Squeezing this lever opens the jaws of a hand-held mask carrier. Sizes in mm from the hinge axis, a fixed 6 mm pin.

- At rest it droops 13° to the rear; the fingers raise it 11°.
- That must push a slider about 1.5 forward. The slider's flat back face stands 5.5 ahead of the hinge at rest, from 6 to 11 above it.
- It works in a slot 15.4 wide, with a floor 6 below the hinge as far as 16.5 back. Resting on this floor sets the rest position.
- The handle's underside is 10.5 above the hinge, from 16.6 back. Ahead of that, over the nose, the jaws' undersides are 11.5 above the hinge.
- A return spring, 9.5 across, stands 23.5 back with its foot 1.5 up: 55 N, rising to 81 N.
- It carries a strip 105.5 × 15 from 34 back, held by two M4 × 14 screws at 56.8 and 116.8 back.
- A stop meets the strip 39.5 back. Fingers may push 250 N at 96 back.
- Gloved hand, no grease; drains charge at 1E6 to 1E9 ohm.
- Yearly need: 200.

The lever is a bell crank: a long finger grip behind the hinge and a short nose above it. One outline, 15 mm thick, gives both, so the outline is milled from static-dissipative acetal plate from two sides. That leaves 0.2 mm a side in the slot.

The nose has a 10 mm radius and touches the slider 7.2 mm above the hinge at rest, 7.9 mm when raised. Over 11° this moves the slider about 1.5 mm. A land under the tongue rests on the slot's floor.

The hard squeeze sets the depth. Behind the heel, where a radius of 8 mm runs out, the lever is about 14 mm deep: 250 N × 49 mm on 15 × 14 mm gives 25 MPa, before the corner's own rise.

The spring stands in an 11 mm seat, so that the lever can swing round it. The hinge bore is 6.1 mm to run freely on the pin. The edges are rounded by 1.5 mm for the glove.

The part in FreeCAD (millimetres):

```python
"""Lever, about its hinge axis, x to the rear. It is drawn with the strip's seat level; at rest it droops 13 degrees from this.

The places of hinge, slider, slot floor and return spring are counted from the front and top of the tool's head.
"""

import FreeCAD as App
import Part
from FreeCAD import Vector
from math import cos, hypot, radians, sin, tan

M4 = 4
STRIP_TAP = 10.3
PITCH = {4: 0.7, 8: 1.25}
UNDER_TAP = 1.2
ARM_X = 12.5
LUG_X = -2.5
LUG_R = 3
HINGE_X = 21.5
HINGE_Z = -29.5
LEVER_W, LEVER_END, LEVER_TOP, LEVER_EDGE, DROOP = 15, 139.5, 10.5, 1.5, 13
LEDGE_Z, SEAT_X, SEAT_Z, HEEL_X, HEEL_Z = 5.5, 34, 2.5, 20.5, -17.5
LEVER_GRIP = [(HEEL_X, HEEL_Z, 2), (38, HEEL_Z, 2), (42, -11, 8), (92, -13), (LEVER_END, -8.5, 3),
              (LEVER_END, LEDGE_Z, 2), (31, LEDGE_Z, 3), (29.5, LEVER_TOP, 2)]  # the wide radius behind the heel bears a full grip
EYE_D, EYE_R, NOSE_R, NOSE_Z, NOSE_ANGLE = 6.1, 5.5, 10, 7.2, 25
LAND_X = 11  # behind this the tongue rests on the floor of its slot
STRIP_L = LEVER_END - SEAT_X
STRIP_SCREWS = (STRIP_L / 2 - 30, STRIP_L / 2 + 30)
RETURN_X = 45
RETURN_Z = -28
LEVER_SEAT, LEVER_SEAT_X = 11, RETURN_X + 0.6 - HINGE_X  # room for the lever to swing round the spring
SLIDE_X = ARM_X + LUG_X + LUG_R
SLIDE_WEB = 3
LEVER_SLOT_Z = -35.5

droop = App.Rotation(Vector(0, 1, 0), -DROOP)


def rounded(points):
    """The points with each corner between two straight lines drawn as an arc."""
    drawn = []
    for a, b, c in zip(points[-1:] + points[:-1], points, points[1:] + points[:1]):
        if 2 in (len(a), len(b), len(c)):
            drawn.append(b)
            continue
        before, corner, after = (Vector(p[0], 0, p[1]) for p in (a, b, c))
        radius = b[2]
        back = (before - corner).normalize()
        ahead = (after - corner).normalize()
        half = back.getAngle(ahead) / 2
        reach = radius / tan(half)
        start = corner + back * reach
        crown = corner + (back + ahead).normalize() * (radius / sin(half) - radius)
        end = corner + ahead * reach
        drawn += [(start.x, start.z, 0), (crown.x, crown.z), (end.x, end.z, 0)]
    return drawn


def prism(points, width):
    """A plate across y with corners (x, z, radius); an (x, z) between two corners is the crown of an arc."""
    points = rounded(points)
    edges = []
    for a, b, c in zip(points, points[1:] + points[:1], points[2:] + points[:2]):
        start, middle, end = (Vector(p[0], -width / 2, p[1]) for p in (a, b, c))
        if len(b) == 2:
            edges.append(Part.Arc(start, middle, end).toShape())
        elif len(a) == 3:
            edges.append(Part.makeLine(start, middle))
    solid = Part.Face(Part.Wire(edges)).extrude(Vector(0, width, 0))
    for x, z, radius in (p for p in points if len(p) == 3 and p[2]):
        corner = [e for e in solid.Edges
                  if abs(e.CenterOfMass.y) < 0.01 and hypot(e.CenterOfMass.x - x, e.CenterOfMass.z - z) < 0.01]
        solid = solid.makeFillet(radius, corner)
    return solid


def lever_side():
    """The tongue is laid out as it lies at rest: its nose on the slide, its land on the floor of the slot."""
    centre_x, floor = SLIDE_X + SLIDE_WEB + NOSE_R - HINGE_X, LEVER_SLOT_Z - HINGE_Z
    brow, tip, chin = ((centre_x - NOSE_R * cos(radians(angle)), NOSE_Z - NOSE_R * sin(radians(angle)))
                       for angle in (-NOSE_ANGLE, 0, NOSE_ANGLE))
    root = (HEEL_X + floor * sin(radians(DROOP))) / cos(radians(DROOP))
    tongue = [(brow, 2), (tip,), (chin, 3), ((-EYE_R, -EYE_R), 4), ((EYE_R, -EYE_R), 10), ((LAND_X, floor), 10), ((root, floor), 3)]
    points = []
    for (x, z), *radius in tongue:
        corner = droop.multVec(Vector(x, 0, z))
        points.append((corner.x, corner.z, *radius))
    return points + LEVER_GRIP


lever = prism(lever_side(), LEVER_W)
rims = [e for e in lever.Edges if abs(e.CenterOfMass.y) > LEVER_W / 2 - 0.01]
lever = lever.makeFillet(LEVER_EDGE, rims)

cuts = [
    Part.makeCylinder(EYE_D / 2, LEVER_W + 2, Vector(0, -LEVER_W / 2 - 1, 0), Vector(0, 1, 0)),
    Part.makeCylinder(LEVER_SEAT / 2, LEVER_TOP,
                      droop.multVec(Vector(LEVER_SEAT_X, 0, RETURN_Z - HINGE_Z)), droop.multVec(Vector(0, 0, 1))),
]
lever = lever.cut(Part.makeBox(STRIP_L, LEVER_W, LEDGE_Z, Vector(SEAT_X, -LEVER_W / 2, SEAT_Z)))
for x in STRIP_SCREWS:
    top = Vector(SEAT_X + x, 0, SEAT_Z)
    bore = Part.makeCylinder(M4 / 2, STRIP_TAP + 1, top - Vector(0, 0, STRIP_TAP))
    tap = Part.makeCylinder((M4 - PITCH[M4]) / 2, STRIP_TAP + UNDER_TAP, top - Vector(0, 0, STRIP_TAP + UNDER_TAP))
    cuts.append(bore.fuse(tap))
for tool in cuts:
    lever = lever.cut(tool)

result = lever
Part.show(result)
```
